This part encloses the lower rear of a sidewalk robot, between its wheels and its upper body. Places are from the robot's centre at ground level. A deck with its underside at z = 305 ends at x = −348 and y = ±272; M4 screws enter it from below at y = ±242, x = −245, −110 and 12. The upper body's edge runs at z = 427.5, from y = ±303 at the front to x = −426 at the tail, over a 2.5 mm seal. A matching nose meets this part at x = 95. The rear tyres rise to z = 270. A chassis box reaches to x = −320 and y = ±180, and frame screws at y = ±210 must stay in reach from below. Hand grips, 322 mm long and 29 high, open at both sides just under the upper edge, centred at x = −100. A separate printed pocket, bonded behind each opening, closes it and bears under the frame, which takes the lift. Rain that gets in must run out. Forty a year are wanted.

Forty large, shallow trays a year suit vacuum forming: one cheap plug, one draw downward, and 5 mm ABS sheet, which stretches to about 1.7 times its area and so ends near 3 mm on average. The shape must then release, so the sides lean by about 3° and the tail by 17°. They widen from the floor up to the body's edge. The bottom edge has a radius of 10 mm.

The floor lies at z = 302, against the deck's underside and 32 mm above the highest tyre. Most of it is routed away to x = −328 and y = ±226, which clears the chassis box and leaves the frame's screws in reach. What stays is a rim 60 to 69 mm wide at the sides, enough for the six screws into the deck.

The grips are plain notches in the upper edge with 9.5 mm corners, since a formed pocket would lock the shell on its plug. Four 5 mm drains sit just outside the deck's outline, where water collects. They are open, so they need mesh against wires and insects.

CAD program (build123d, mm):

```python
"""Rear lower shell."""

import functools
import math
from build123d import *

FRONT, REAR, LEFT, RIGHT = 1, -1, 1, -1
SIDES = (LEFT, RIGHT)
WALL = 3  # formed and laser-cut plastics
CLEAR = {3: 3.4, 4: 4.5, 5: 5.5, 6: 6.6, 8: 9}
SEAM_X, SEAM_GAP = 95, 1
HALF_W = 303
TAPER = 1.2  # degrees in plan, by which the sides narrow from the seam toward both ends
CROWN = 1000  # radius of nose and tail in plan
CORNER_R = {FRONT: 95, REAR: 80}
FLOOR_Z = 302
BELT_Z = 425
BELT_REACH = {FRONT: 311, REAR: 521}  # from the seam to the tip
LOWER_REACH, LOWER_HALF_W, LOWER_EDGE_R = {FRONT: 291, REAR: 482}, 295, 10
OPENING_X, OPENING_Y, OPENING_R = 328, 226, 30  # in the lower shell's floor
POCKET_X = -100
POCKET_L = 322
POCKET_H = 29
POCKET_R = 9.5
DRAINS, DRAIN_D = {FRONT: [(367, s * 50) for s in SIDES], REAR: [(x, s * y) for x, y in ((-362, 120), (80, 279)) for s in SIDES]}, 5  # x, y: at the nose's tip, at the tail, and at the sides just behind the seam
SKIRT_SCREW_X, SKIRT_SCREW_Y = (-245, -110, 12), 242
SKIRT_SCREWS = [(x, s * SKIRT_SCREW_Y) for s in SIDES for x in SKIRT_SCREW_X]
CUT = Mode.SUBTRACT


def plan(z, end, reach, half, r, crown):
    """The outline of the front or rear half at height z: crowned end, round corners, sides that run 30 past the seam."""
    t = math.radians(TAPER)
    a = math.asin((half * math.cos(t) - r - (reach - crown) * math.sin(t)) / (crown - r)) - t
    s0, y0 = reach - crown + (crown - r) * math.cos(a), (crown - r) * math.sin(a)
    side = [(s0 + r * math.cos(b), y0 + r * math.sin(b)) for b in (a, (a + math.pi / 2 - t) / 2, math.pi / 2 - t)] + [(-30, half + 30 * math.tan(t))]
    left, right = ([Vector(SEAM_X + end * s, way * y, z) for s, y in side] for way in SIDES)
    arc, line = Edge.make_three_point_arc, Edge.make_line
    return Wire([arc(right[0], (SEAM_X + end * reach, 0, z), left[0]), arc(*left[:3]), line(left[2], left[3]), line(left[3], right[3]), line(right[3], right[2]), arc(*right[2::-1])])


def lower_row(end, z, inset):
    """Reach and half width of the lower shells at height z."""
    slopes = [(BELT_REACH[end] - 1 - LOWER_REACH[end]) / (BELT_Z - FLOOR_Z), (HALF_W - 1 - LOWER_HALF_W) / (BELT_Z - FLOOR_Z)]
    return [v + k * (z - FLOOR_Z) - inset * math.hypot(1, k) for v, k in zip((LOWER_REACH[end], LOWER_HALF_W), slopes)]


def lower_section(end, z, inset):
    return plan(z, end, *lower_row(end, z, inset), CORNER_R[end] - inset, CROWN - inset)


@functools.cache
def lower_body(end, inset=0):
    """Half of the black lower body: a drafted tray with a round bottom edge."""
    tray = Solid.make_loft([lower_section(end, z + inset, inset) for z in (FLOOR_Z, BELT_Z + 25)], ruled=True)
    return tray.fillet(LOWER_EDGE_R - inset, tray.edges().group_by(Axis.Z)[0].sort_by(lambda e: end * e.center().X)[1:])


def half_of(end, low, high, gap=SEAM_GAP):
    """The room on one side of the seam, between two heights."""
    x = SEAM_X + end * gap / 2
    return Solid.make_box(600, 800, high - low, Plane((min(x, x + end * 600), -400, low)))


def floor_opening():
    with BuildSketch() as opening:
        RectangleRounded(2 * OPENING_X, 2 * OPENING_Y, OPENING_R)
    return opening.sketch


with BuildPart() as shell:
    add(lower_body(REAR))
    add(lower_body(REAR, WALL), mode=CUT)
    add(half_of(REAR, FLOOR_Z - 1, BELT_Z), mode=Mode.INTERSECT)
    extrude(floor_opening(), amount=FLOOR_Z + 2 * WALL, mode=CUT)
    with Locations(*[(x, y, FLOOR_Z) for x, y in SKIRT_SCREWS]):
        Cylinder(CLEAR[4] / 2, 4 * WALL, mode=CUT)
    with Locations(*[(x, y, FLOOR_Z) for x, y in DRAINS[REAR]]):
        Cylinder(DRAIN_D / 2, 4 * WALL, mode=CUT)
    with BuildSketch(Plane.XZ):  # side pockets
        with Locations((POCKET_X, BELT_Z)):
            RectangleRounded(POCKET_L, 2 * POCKET_H, POCKET_R)
    extrude(amount=400, both=True, mode=CUT)

result = shell.part
```
